A wafer turntable needs a spindle, 150 a year, that turns endlessly, to 120 rpm, with little run-out and leads vacuum, 70 kPa below ambient, to the chuck without a rubbing seal. Heights count from the top of the bearing's inner ring, which has a 35 mm bore, 15 mm deep, and eight M4 threads on a 45 mm circle: the fixed housing's 10 mm bore is open from −33 to −15.5 mm; the rotor's 5 mm web, with a 56 mm bore and six M3 clearance holes on a 66 mm circle, rests at +13; the hub, with a 20 mm bore and four M4 clearance holes on a 45 mm circle, rests at +18; and the chuck's 20 mm recess ends at +36, sealed by a 10 x 2 mm O-ring. Sideways stops of 70 m/s² act on 3.2 kg centred at +24, in clean air.

Run-out is decided by the faces between bearing and hub. The shaft therefore has two shoulders, 18 mm apart, ground in one holding with the nose, bearing seat and pilot. Reliefs 2 mm wide let the wheel run out at the shoulders.

The rotor sits on a separate 74 mm collar, so its web is not in that stack. The 19.97 mm pilot passes through the hub into the chuck and centres both.

For the vacuum, a 9.93 mm nose turns in the 10 mm bore without touching. The gap is 0.035 mm over 16.5 mm and should pass about 1 l/min, still to be tested. A 5 mm bore opens inside the O-ring groove in the top face.

Nothing rubs on the shaft, so free-cutting stainless 303 needs no hardening. The hardest stop gives 3.2 x 70 = 224 N, or 5.4 N m at the lower shoulder, which is under 1 MPa in the 56 mm neck.

The part in FreeCAD (millimetres):

```python
"""Shaft, finished. Heights count from the underside of the housing, 35 below the top of the bearing's inner ring.
A stock above 0 leaves that much on nose, seat, pilot and both shoulders for grinding."""

import FreeCAD as App
import Part
from FreeCAD import Vector
from math import cos, radians, sin


def polar(r, angle):
    return r * cos(radians(angle)), r * sin(radians(angle))


def bolt_circle(d, n, start=0):
    return [polar(d / 2, start + 360 * i / n) for i in range(n)]


PITCH = {3: 0.5, 4: 0.7, 5: 0.8, 6: 1, 8: 1.25}
THREAD_DEPTH = {3: 8, 4: 10, 5: 12, 6: 14, 8: 14}
CLEAR = {3: 3.4, 4: 4.5, 5: 5.5, 6: 6.6}
COUNTERBORE = {4: (8, 4.4), 6: (11, 6)}
SLIP = 0.03
ROTOR_WEB = 5
BEARING_BORE = 35
BEARING_W = 15
BEARING_Z = 20
INNER_CIRCLE = 45
INNER_HOLES, NECK_HOLES = bolt_circle(INNER_CIRCLE, 8, 22.5), bolt_circle(INNER_CIRCLE, 4, 45)
NOSE_BORE, NOSE_Z = 10, 2.5
NOSE_D = NOSE_BORE - 0.07
NECK_D, NECK_Z, HUB_Z = 56, BEARING_Z + BEARING_W, 53
SEAT_D, SEAT_L, UNDERCUT_W, UNDERCUT = BEARING_BORE - 0.01, 8, 2, 0.6
WEB_Z = HUB_Z - ROTOR_WEB
COLLAR_D, COLLAR_T, COLLAR_HOLES = 74, 6, bolt_circle(66, 6, 30)
PILOT_D, PILOT_DEPTH, VACUUM_BORE = 20, 2, 5
SEAL_BORE = 10
SEAL_GROOVE_D = 15.4
SEAL_GLAND = 1.55
HUB_H = 16
SHAFT_TOP, SEAL_Z = HUB_Z + HUB_H + PILOT_DEPTH - 0.15, HUB_Z + HUB_H + PILOT_DEPTH - SEAL_GLAND


def above(points, z):
    return [Vector(x, y, z) for x, y in points]


def disc(d, z0, z1):
    return Part.makeCylinder(d / 2, z1 - z0, Vector(0, 0, z0))


def drilled(places, d, depth):
    return [Part.makeCylinder(d / 2, depth, place, Vector(0, 0, -1)) for place in places]


def tapped(places, m):
    return (drilled(places, m, THREAD_DEPTH[m])
            + drilled(places, round(m - PITCH[m], 1), THREAD_DEPTH[m] + 3 * PITCH[m]))


def counterbored(places, m, depth):
    return drilled(places, CLEAR[m], depth) + drilled(places, *COUNTERBORE[m])


def rim(part, d, z):
    return [e for e in part.Edges if isinstance(e.Curve, Part.Circle)
            and abs(e.Curve.Radius - d / 2) + abs(e.Curve.Center.z - z) < 0.001]


stock = 0

nose, seat, pilot = NOSE_D + 2 * stock, SEAT_D + 2 * stock, PILOT_D - SLIP + 2 * stock
shaft = disc(nose, NOSE_Z, NECK_Z - SEAT_L - UNDERCUT_W).multiFuse([
    disc(NOSE_D - UNDERCUT, NOSE_Z + 1, NECK_Z),
    disc(seat, NECK_Z - SEAT_L, NECK_Z - UNDERCUT_W),
    disc(SEAT_D - UNDERCUT, NECK_Z - UNDERCUT_W, NECK_Z),
    disc(NECK_D - SLIP, NECK_Z - stock, HUB_Z + stock),
    disc(COLLAR_D, WEB_Z - COLLAR_T, WEB_Z),
    disc(PILOT_D - UNDERCUT, HUB_Z, HUB_Z + UNDERCUT_W),
    disc(pilot, HUB_Z + UNDERCUT_W, SHAFT_TOP),
]).removeSplitter()
shaft = shaft.makeChamfer(
    0.5 + stock,
    rim(shaft, nose, NOSE_Z) + rim(shaft, seat, NECK_Z - SEAT_L) + rim(shaft, pilot, SHAFT_TOP),
)
shaft = shaft.cut(disc(SEAL_GROOVE_D, SEAL_Z, SHAFT_TOP).cut(disc(SEAL_BORE, SEAL_Z, SHAFT_TOP)))
shaft = shaft.cut(disc(VACUUM_BORE, NOSE_Z, SHAFT_TOP))
shaft = shaft.cut(counterbored(above(INNER_HOLES, HUB_Z), 4, HUB_Z - NECK_Z))
shaft = shaft.cut(tapped(above(NECK_HOLES, HUB_Z), 4))
shaft = shaft.cut(drilled(above(COLLAR_HOLES, WEB_Z), 3, COLLAR_T))

result = shaft.removeSplitter()
Part.show(result)
```
